- Leads water to the suction port of a flat tank that stands on edge, whichever edge is lowest, down to the last few millilitres.
- Datum: u forward from the tank's rear inner wall, y from its middle, h up from its floor; mm.
- Tank inside, 20.4 high: two chambers, u 0 to 29.8 and |y| 24.6 to 63.4, joined along the rear wall by a neck 7.8 wide.
- Port: ⌀1.2 hole in the rear wall at y 19.35, h 5.7.
- Pegs on floor and lid leave a gap from h 2.5 to 8.9 at (4, ±19.35) and (25.4, ±59.4). A pipe crosses the neck's floor at y 0, up to h 2.5.
- A pump draws 1.5 ml/min, of which 0.7 is used up and the rest comes back.
- Water with mild detergent; 50,000 tanks a year.

Whichever edge is lowest, the last water reaches at least one of the tank's four outer corners. So the wick has to touch all four and bring each to the one port.

It is a flat C of felt. The back runs the tank's whole length along the rear wall, past the port, and a leg at each end reaches the front wall. All of it is about 8 mm wide and 8 mm thick, which leaves most of the tank for free water. One flat shape in one thickness is cut on a steel-rule die.

The outline is 0.3 mm larger than the tank on each side, and the 8.3 mm back is squeezed into the 7.8 mm neck. That keeps the felt pressed on the port, so the pump draws water through it before air.

The pegs pinch the 8 mm felt to 6.4 mm at four places and hold it at the port's height. The flow from the farthest corner, over 100 mm away, is to be tested.

The model, in CadQuery:

```python
"""Wick. Polyester felt, squeezed in the tank's neck against the suction port. It reaches all four corners, so one part of it is always under water.

x runs rearward from the robot's middle, and the tank's rear inner wall is at x = -69.6, so u = -69.6 - x. z = 0 is the felt's underside, at h 1.7.
"""

import cadquery as cq

THIN_WALL = 1.6
TANK_X = (-101.0, -68.0)
TANK_HALF = 65.0
WICK_W = 8.0
WICK_T = 8.0
WICK_SQUEEZE = 0.3


def wick_corners():
    wall = THIN_WALL - WICK_SQUEEZE
    front, back, end, width = TANK_X[0] + wall, TANK_X[1] - wall, TANK_HALF - wall, WICK_W + WICK_SQUEEZE
    half = [(back, end, 3), (front, end, 3), (front, end - width, 1), (back - width, end - width, 2)]
    return half + [(x, -y, r) for x, y, r in half[::-1]]


corners = wick_corners()
wick = cq.Workplane("XY").polyline([(x, y) for x, y, _ in corners]).close().extrude(WICK_T)
for x, y, r in corners:
    wick = wick.edges("|Z").edges(cq.selectors.NearestToPointSelector((x, y, WICK_T / 2))).fillet(r)

result = wick
```
